One handle design serves three places on a bench instrument: both sides, for carrying, and the front of a drawer. That makes 2,400 a year.

It sits in a cut-out 88.6 mm wide and 42.6 mm high, corners R2, in 1.5 mm painted steel sheet. Datum: the cut-out's centre and the sheet's outer face.

- A steel strap behind the sheet draws the handle in. It pulls with two 2.9 mm tapping screws at x = ±38 mm, 1.5 mm below centre; its web lies 31.3 mm behind the outer face. The strap also covers the handle's back.
- In the drawer, a closed door leaves 13.5 mm in front of the sheet.

Two people carry 35 kg, so each side handle takes 172 N upward on the fingertips, about 8 mm behind the outer face. Gloved hands must get a secure hold. The cut edge must be hidden.

A bar handle would stick out, so this is a pocket: fingers go in and then up behind a hanging lip, about 9 mm. ABS is tough enough and needs no paint. At 2,400 a year a mould pays, provided that it stays simple.

The lip would normally need a slide. Here the hollow behind it is cored from the open back, and the mouth, 84 × 28 mm, from the front. The two halves of the tool shut on one face that leans 4° to the pull.

The lip is 2.2 mm thick, and the roof 2.5 mm at the sheet. The roof bends where it leaves the sheet: 172 × 6.5 ÷ (82 × 2.5² / 6) = 13 MPa, without help from the side walls.

The pocket is 88 × 42 mm at the sheet, for 0.3 mm of play all round. Flange and lip cover the cut edge; they stand 3 and 6 mm proud. Two bosses end 31 mm back, 0.3 mm short of the strap, so the screws pull the flange tight.

The part in build123d (millimetres):

```python
"""Handle. A pocket that rises behind a hanging lip; a strap behind the sheet shuts its back and draws it into its cut-out.

The origin is on the sheet's outer face, 5 mm below the cut-out's centre; y points up and z out of the sheet."""

from build123d import *

UP = (0, 0, 1)
DOWN = (0, 0, -1)
BACK = (0, 1, 0)
RIGHT = (1, 0, 0)
SIDES = (-1, 1)
CUT = Mode.SUBTRACT
DRAFT = 0.6
HANDLE_CUT = (88.6, 42.6)
HANDLE_MOUTH = (84, 28)
HANDLE_FLANGE = (100, 46)
HANDLE_RISE = 1.5
LIP_RISE = 21.5
HANDLE_LIP = 10
HANDLE_BOSS = (38, 3.5, -31)
BOSS_H = 9
POCKET, POCKET_ROOF, POCKET_R, ROOT_R, LIP_BACK = [size - 0.6 for size in HANDLE_CUT], 23.8, 1.2, 1, 3.8
SHUT_OFF = 4  # degrees to the pull, where the handle's cavity and core meet


def at(point, way=UP, along=None):
    """A seat at that point, whose z looks the given way."""
    return Plane(point, x_dir=along, z_dir=way).location


HANDLE_SHUT = Plane(at((0, HANDLE_MOUTH[1] / 2, LIP_BACK), BACK, RIGHT) * Rot(-SHUT_OFF, 0, 0))  # between the handle's mouth and its hollow
BOSSES = [at((s * HANDLE_BOSS[0], *HANDLE_BOSS[1:]), DOWN) for s in SIDES]


def plate(w, h, t, r=0, z=0, draft=0):
    with BuildPart() as slab:
        with BuildSketch(Plane.XY.offset(z)):
            RectangleRounded(w, h, r) if r else Rectangle(w, h)
        extrude(amount=t, taper=draft)
    return slab.part


def turned(*profile):
    with BuildPart() as body:
        with BuildSketch(Plane.XZ):
            Polygon(*profile, align=None)
        revolve()
    return body.part


def put(shape, seats, mode=Mode.ADD):
    add([seat * shape for seat in seats], mode=mode)


def boss(d, height):
    return turned((0, 0), (d / 2, 0), (d / 2 + height / 100, -height), (0, -height))


def core_pin(d, depth, seat=0):
    """A boss's hole, down to the wall: tapered, after a straight seat if one is given."""
    return turned((0, 0), (d / 2, 0), *[(d / 2, -seat)] * bool(seat), (d / 2 - (depth - seat) / 100, -depth), (0, -depth))


def handle_mouth():
    """The way in for the fingers; its floor slopes up toward the back."""
    with BuildPart() as mouth:
        put(plate(*HANDLE_MOUTH, 23, draft=1), [at((0, 0, 3), DOWN, RIGHT)])
        back = mouth.faces().sort_by(Axis.Z)[0]
        chamfer(back.edges().sort_by(Axis.Y)[0], 15, 14, reference=back)
        fillet(mouth.edges().sort_by(Axis.Z)[:-4], POCKET_R)
        split(bisect_by=HANDLE_SHUT, keep=Keep.BOTTOM)
    return mouth.part


def handle_hollow():
    """The room for the fingertips behind the lip, cored from the back."""
    with BuildPart() as hollow:
        add(plate(82.6, 2 * POCKET_ROOF, LIP_BACK - HANDLE_BOSS[2], z=HANDLE_BOSS[2], draft=DRAFT))
        fillet(hollow.edges().sort_by(Axis.Z)[4:], POCKET_R)
        split(bisect_by=HANDLE_SHUT)
    return hollow.part


def handle_root():
    """The pocket's outline where it passes the sheet."""
    with BuildSketch() as root:
        with Locations((0, HANDLE_LIP / 2)):
            Rectangle(*POCKET)
        fillet(root.vertices().group_by(Axis.Y)[0], 3)
        fillet(root.vertices().group_by(Axis.Y)[-1], 4.5)
    return root.sketch


def handle_relief():
    """The radius at the pocket's root is sunk into the flange, so that this lies flat on the sheet."""
    with BuildPart() as relief:
        with BuildSketch(Plane.XZ):
            with Locations((POCKET[0] / 2 + ROOT_R, 0)):
                Circle(ROOT_R)
        sweep(path=handle_root().wire())
    return relief.part


w, back = POCKET[0], HANDLE_BOSS[2]
with BuildPart() as pocket:
    extrude(handle_root(), amount=back, taper=DRAFT)
    with BuildSketch(Plane.YZ) as underside:
        Polygon((-17, -5.5), (-1, back + BOSS_H), (9.6, back + BOSS_H), (9.8, back), (-17, back), align=None)
        fillet(underside.vertices().group_by(Axis.Y)[1], POCKET_R)
    extrude(amount=w, both=True, mode=CUT)
    put(boss(6, BOSS_H + 1), BOSSES)
    fillet(pocket.edges().filter_by(lambda e: e.is_closed).group_by(Axis.Z)[-1], ROOT_R)
    put(core_pin(2.4, BOSS_H), BOSSES, CUT)
with BuildPart() as handle:
    put(plate(*HANDLE_FLANGE, 3, 4, draft=3), [Pos(0, HANDLE_RISE)])
    put(plate(w + 4, 14.6, 6, 3, draft=8), [Pos(0, LIP_RISE)])
    fillet(handle.faces().sort_by(Axis.Z)[-1].edges(), 1.4)
    add(handle_relief(), mode=CUT)
    add(pocket.part)
    add(handle_mouth(), mode=CUT)
    add(handle_hollow(), mode=CUT)

result = handle.part
```
